- Sits between a bearing retainer and the face it is screwed to, at each end of a gearbox's worm shaft.
- At the motor end it sets the shaft's end play: 0.05 mm, cold. The parts in the stack vary, so the fitter must be able to adjust it at assembly.
- At the other end the bearing floats, and the piece only packs the same joint.
- Both retainers are 152 mm across, with six M10 screws on a 124 mm circle. Their spigots are 89.95 mm and 99.95 mm in diameter; one pattern should suit both.
- The nominal gap to fill is 1 mm.
- It is clamped by the screws. Outward shaft thrust goes into the screws, not through this piece.
- The lowest part of the inside edge stands about 24 mm deep in the sump's hot oil, and the joint must not leak. Sealant is allowed.
- Two per gearbox, 50 a year.

End play has to be set to hundredths of a millimetre on parts that each vary, so the shim is one solid ring ground to fit. Every 0.01 mm taken off removes 0.01 mm of play. A pack of thin foils would do the same, but each foil adds another joint for oil to creep through.

The ring is laser-cut from DC01 sheet thicker than needed, then ground; 1 mm is its nominal finished thickness. Sheet steel is enough, because the ring is only squeezed between flat faces.

Its outside matches the 152 mm retainers. The 101 mm bore clears the larger spigot by 0.5 mm all round, so the same ring serves both ends. Six 11 mm holes pass the M10 screws. Between them and the bore 6 mm of metal remains, an unbroken band for the sealant.

The model, in OpenSCAD:

```openscad
// Worm shim.

$fn = 192;

WORM_BORE = 100;
SHIM_T = 1;
SCREWS = 6;
SCREW_CLEAR = 11;
WORM_RETAINER_D = 152;
WORM_CIRCLE = 124;

module screw_circle(d) {
    for (i = [0 : SCREWS - 1])
        rotate(90 + i * 360 / SCREWS)
            translate([d / 2, 0])
                children();
}

linear_extrude(SHIM_T)
    difference() {
        circle(d = WORM_RETAINER_D);
        circle(r = WORM_BORE / 2 + 0.5);
        screw_circle(WORM_CIRCLE)
            circle(d = SCREW_CLEAR);
    }
```
